- Job: the part of a prosthetic hand's quick-release wrist that stays on the hand. The hand turns in it, and it plugs into a ring in the forearm.
- Datum: its face toward the hand, z = 0, z toward the elbow.
- Hand: 16 mm journal in a plain bush 16 × 18 × 12 with a flange 24 × 1. The hand's flange runs at z = -0.3; a shim on the journal begins at z = 11.85.
- Detent: four M8 × 16 ball plungers, 90 degrees apart on radius 16.5, noses at z = -0.15.
- End stop: a 2 mm pin at radius 20, in the hand's groove.
- Forearm ring: bore 44, face at z = 3.2. The key, a 2 mm slotted spring pin at z = 10.2, stands 1 mm into the bore.
- Captive nut: M48 × 1, lip 1.3 thick with a 44.2 bore, pulling toward the elbow.
- Load: 152 N pull, 2 N m.
- Sweat and splashes; 50 a year.

Nearly everything here is round about one axis, so the part is turned from 6061 bar, then milled and drilled, and anodised.

A collar of 46.6 mm from z = 1.6 to 3.2 is what the nut pulls on to the ring. It passes the nut's thread, whose core is 46.9. Inside it a 6.2 mm web carries the four M8 threads, about five turns each. The boss round the bush ends at 11.8, just short of the shim, and a 0.7 mm recess sinks the bush's flange so that 0.3 mm stays before the hand.

The skirt, 43.6 across and ending at z = 16.5, enters the ring 13 mm before home and guides the hand straight. Its 2.5 mm slot opens to about 6.5 mm at the mouth, so the wearer need only turn the hand roughly right for the key to enter. A 2.1 mm slot would be too narrow for a spring pin: this one measures 2.0 to 2.1 mm in its hole, and its free end springs open toward the 2.3 to 2.4 mm it had before, so it could jam. At 2.5 mm the slot clears that end by at least 0.1 mm, and the key still sets the hand within 0.7 degrees either way. Three 9 mm holes between the plungers lighten the web.

CAD program (CadQuery, mm):

```python
"""Wrist coupling. It stays on the hand, with its bush, plungers and circlip, and plugs into the ring: skirt first, then the key, and the thread last."""

import math
import cadquery as cq

PLUNGER_D = 8
WRIST_GAP = 0.3
WRIST_BUSH = (16, 18, 12, 24, 1)
COUPLING_D, COUPLING_WEB, COUPLING_HUB, COUPLING_L = 43.92, 6.2, 23, 11.8  # the hand turns in it
COUPLING_COLLAR, COLLAR_Z = 46.6, (1.6, 3.2)  # the coupling nut draws this collar on to the ring
SKIRT_D, SKIRT_BORE, SKIRT_L = 43.6, 41.7, 16.5  # a skirt pilots the hand from 13 mm off home, long before the thread meets at 4
WRIST_NOTCH_R = 16.5
WRIST_PLUNGERS = range(45, 360, 90)
COUPLING_HOLES, COUPLING_HOLE_R, COUPLING_HOLE_D = (0, 90, 180), 16.2, 9  # they lighten it
TRACK_R = 20
STOP_D = 2
KEY_Z = 7  # the key pin, from the ring's face
KEY_SLOT, KEY_FLARE = 2.5, 2  # clears the spring pin's free end, 2.4 at most; that meets the flared mouth 7 mm from home, and has clocked the hand at 4.3


def side(y):
    """A workplane of x and z at this y; it extrudes toward -y."""
    return cq.Workplane("XZ", origin=(0, y, 0))


def polar(r, angle):
    return r * math.cos(math.radians(angle)), r * math.sin(math.radians(angle))


def turned(profile):
    """A half section of (radius, z) points, revolved about Z."""
    return cq.Workplane("XZ").polyline(profile).close().revolve(360, (0, 0, 0), (0, 1, 0))


def point(d, angle=118):
    """Length of a drill's point."""
    return d / 2 / math.tan(math.radians(angle / 2))


def coupling_profile():
    r, collar, seat, hub, recess = COUPLING_D / 2, COUPLING_COLLAR / 2, WRIST_BUSH[1] / 2, COUPLING_HUB / 2, WRIST_BUSH[3] / 2 + 0.2
    sunk, (front, back), skirt, inside = WRIST_BUSH[4] - WRIST_GAP, COLLAR_Z, SKIRT_D / 2, SKIRT_BORE / 2
    return [(recess, 0), (r - 0.3, 0), (r, 0.3), (r, front), (collar, front), (collar, back), (r, back), (r, COUPLING_WEB), (skirt, COUPLING_WEB + 1),
            (skirt, SKIRT_L - 1), (skirt - 0.4, SKIRT_L), (inside, SKIRT_L), (inside, COUPLING_WEB),
            (hub, COUPLING_WEB), (hub, COUPLING_L), (seat, COUPLING_L), (seat, sunk + 0.4), (seat + 0.4, sunk), (recess, sunk)]


def key_slot():
    """In x and z, with its flared mouth."""
    half, throat, deep = KEY_SLOT / 2, SKIRT_L - KEY_FLARE, SKIRT_L - COLLAR_Z[1] - KEY_Z + 0.5
    flare = [(-half, throat), (half, throat), (half + 2 * KEY_FLARE, throat + 2 * KEY_FLARE), (-half - 2 * KEY_FLARE, throat + 2 * KEY_FLARE)]
    slot = side(COUPLING_D / 2).pushPoints([(0, SKIRT_L - deep / 2)]).slot2D(deep + KEY_SLOT, KEY_SLOT, 90).extrude(2)
    return slot.union(side(COUPLING_D / 2).polyline(flare).close().extrude(2))


holes = (
    cq.Workplane("XY")
    .pushPoints([polar(COUPLING_HOLE_R, a) for a in COUPLING_HOLES])
    .circle(COUPLING_HOLE_D / 2)
    .extrude(COUPLING_WEB)
)
notches = (
    cq.Workplane("XY")
    .pushPoints([polar(WRIST_NOTCH_R, a) for a in WRIST_PLUNGERS])
    .circle(PLUNGER_D / 2)  # M8
    .extrude(COUPLING_WEB)
)
stop = cq.Workplane("XY").moveTo(0, -TRACK_R).circle(STOP_D / 2).extrude(COUPLING_WEB + point(STOP_D))

result = turned(coupling_profile()).cut(holes).cut(notches).cut(stop).cut(key_slot())
```
